This is the fixed body of a small linear stage; a carriage runs along it on two rails. Datum: motor end, seat plane, centreline (x along, y across, z up).

- Carriage: 64 mm long, needs at least 150 mm of travel plus 1 mm spare at each end. Its underside is at z 28; its lowest points pass at z 11.8, above the hold-down screws.
- Rails: backs 49 mm apart, from z 8 to 22.5, with M2 threads at z 11.5 every 25 mm from x 35 to 185.
- Deck: M6 threads at x 35 and 135, y ±12.5; 3 mm dowels 4 mm proud at x 35 and 185, y 0.
- Plates close both ends: M3 screws at y ±28.3, z 4 and 23.5; 3 mm dowels at y ±22, z 4.
- Load: 10.2 N m of roll and 63 N down from the carriage; 235 N along the screw.

We need 100 a year. Ink gets wiped off it.

A constant channel suits extrusion: 6063, cut to length, then milled and drilled. At 220 mm it gives 220 − 64 − 2 = 154 mm of travel.

The floor is 8 mm thick, so the rails stand on it at the right height. The walls are also 8 mm, which makes the body 65 mm wide and leaves room for M3 threads in their ends. They stop at z 27, 1 mm under the carriage.

An M6 head standing on the floor would reach z 14 and hit the carriage's lowest points. The counterbores therefore seat it at z 4.3, and it ends at 10.3, 1.5 mm below them. The holes are slots with 6 mm of play, in four pairs at 50 mm pitch; the deck uses two pairs.

The deck's dowels square the body: one hole and one slot, 5 mm deep from below. Rail screws enter from outside, their heads sunk 2.9 mm into the wall. Each end has four M3 threads and two reamed dowel holes. A shallow V line runs along both sides.

CAD program (build123d, mm):

```python
"""Y body."""

from build123d import *

PITCH = {2: 0.4, 2.5: 0.45, 3: 0.5, 4: 0.7, 5: 0.8, 6: 1, 10: 1, 16: 0.75}  # M10 and M16 are fine threads, which this body does not use
TAP_DRILL = {2: 1.6, 2.5: 2.05, 3: 2.5, 4: 3.3, 5: 4.2, 6: 5, 10: 9, 16: 15.25}
CLEAR = {2: 2.4, 2.5: 2.9, 3: 3.4, 4: 4.5, 5: 5.5, 6: 6.6}
CBORE = {2: 4.2, 3: 6, 4: 8.5, 6: 11}
RUN_OUT = 3  # pitches drilled beyond a blind thread
REAM_STOCK, REAM_RUN_OUT = 0.2, 0.6  # on the diameter; drilled beyond a blind reamed hole
LEAD_IN = 0.3
PRESS, SLIP = -0.02, 0.02  # on a dowel's hole in the piece that keeps it, and in the piece that is lifted off
DOWEL_SLOT = 0.6  # the second dowel of a pair lies in a slot, which takes up the error of their pitch
PEG_D, PEG_DEEP, PEG_ROOM = 3, 4, 5  # the small dowels: pressed in so deep, and the depth of the seat that goes over them
STAGE_W = 65
Y_LENGTH = 220
BODY_H, BODY_FLOOR, CHANNEL_W = 27, 8, 49
SIDE_LINE_Z, SIDE_LINE_W, SIDE_LINE_DEEP = 5, 1, 0.5
FIRST_HOLE, SLOT_PITCH, SLOT_ROWS, SLOT_PLAY, SLOT_SEAT = 35, 50, 25, 6, 4.3  # M6 on a 25 mm grid
RAIL_PITCH, RAIL_SCREW_Z, RAIL_SCREW_SINK = 25, 11.5, 2.9
END_SCREWS = [(y, z) for y in (-28.3, 28.3) for z in (4, 23.5)]
END_THREAD = 8
END_DOWELS = [(-22, 4), (22, 4)]
HANGING = (Align.CENTER, Align.CENTER, Align.MAX)


def slot_places(length):
    return [(x, y) for x in range(FIRST_HOLE, length - FIRST_HOLE + 1, SLOT_PITCH) for y in (-SLOT_ROWS / 2, SLOT_ROWS / 2)]


def rail_places(length):
    return list(range(FIRST_HOLE, length - FIRST_HOLE + 1, RAIL_PITCH))


Y_SEATS = [(FIRST_HOLE, 0), (Y_LENGTH - FIRST_HOLE, 0)]  # in the body's underside, for the deck's two dowels


def facing(point, normal):
    """A place at point whose z points along normal."""
    return Plane(origin=point, z_dir=normal).location


def at_level(points, z, up=1):
    return [facing((x, y, z), (0, 0, up)) for x, y in points]


def at_end(points, x, way, z0=0):
    return [facing((x, y, z0 + z), (way, 0, 0)) for y, z in points]


def drill(places, d, depth, lead_in=0):
    with Locations(*places):
        Cylinder(d / 2, depth, align=HANGING, mode=Mode.SUBTRACT)
        if lead_in:
            Cone(d / 2, d / 2 + lead_in, lead_in, align=HANGING, mode=Mode.SUBTRACT)


def tap(places, m, depth):
    """A blind thread with the tap drill's run-out under it."""
    drill(places, m, depth)
    drill(places, TAP_DRILL[m], depth + RUN_OUT * PITCH[m])


def ream(places, d, depth, fit=PRESS):
    """A blind hole for a dowel of diameter d, with its lead-in and the drill's run-out under it."""
    drill(places, d + fit, depth, LEAD_IN)
    drill(places, d - REAM_STOCK, depth + REAM_RUN_OUT)


def dowel_seats(places, d, depth):
    """The hole and the slot that go over a pair of dowels; the slot points at the hole."""
    hole, slot = places
    ream([hole], d, depth, SLIP)
    mouth = Plane(origin=slot.position, x_dir=hole.position - slot.position, z_dir=Plane(slot).z_dir)
    for width, deep, taper in ((d + SLIP, depth, 0), (d + SLIP + 2 * LEAD_IN, LEAD_IN, 45)):
        with BuildSketch(mouth) as outline:
            SlotCenterToCenter(DOWEL_SLOT, width)
        extrude(outline.sketch, amount=deep, dir=-mouth.z_dir, taper=taper, mode=Mode.SUBTRACT)


def counterbore(places, m, sink, through):
    drill(places, CLEAR[m], through)
    drill(places, CBORE[m], sink)


def mirrored(half):
    """A closed outline from its half on +y."""
    return [*half, *[(-y, z) for y, z in reversed(half)]]


BODY_SECTION = mirrored([(STAGE_W / 2, 0), (STAGE_W / 2, SIDE_LINE_Z - SIDE_LINE_W / 2), (STAGE_W / 2 - SIDE_LINE_DEEP, SIDE_LINE_Z), (STAGE_W / 2, SIDE_LINE_Z + SIDE_LINE_W / 2),
                         (STAGE_W / 2, BODY_H - SIDE_LINE_DEEP), (STAGE_W / 2 - SIDE_LINE_DEEP, BODY_H), (CHANNEL_W / 2, BODY_H), (CHANNEL_W / 2, BODY_FLOOR)])
length = Y_LENGTH
seats = Y_SEATS

with BuildPart() as body:
    with BuildSketch(Plane.YZ):
        Polygon(*BODY_SECTION, align=None)
    extrude(amount=length)
    for width, floor in ((CLEAR[6], 0), (CBORE[6], SLOT_SEAT)):
        with BuildSketch(Plane.XY.offset(floor)):
            with Locations(*slot_places(length)):
                SlotCenterToCenter(SLOT_PLAY, width)
        extrude(amount=BODY_FLOOR - floor, mode=Mode.SUBTRACT)
    counterbore([facing((x, s * STAGE_W / 2, RAIL_SCREW_Z), (0, s, 0)) for x in rail_places(length) for s in (-1, 1)], 2, RAIL_SCREW_SINK, (STAGE_W - CHANNEL_W) / 2)
    for x, way in ((0, -1), (length, 1)):
        tap(at_end(END_SCREWS, x, way), 3, END_THREAD)
        ream(at_end(END_DOWELS, x, way), PEG_D, PEG_DEEP)
    dowel_seats(at_level(seats, 0, -1), PEG_D, PEG_ROOM)

result = body.part
```
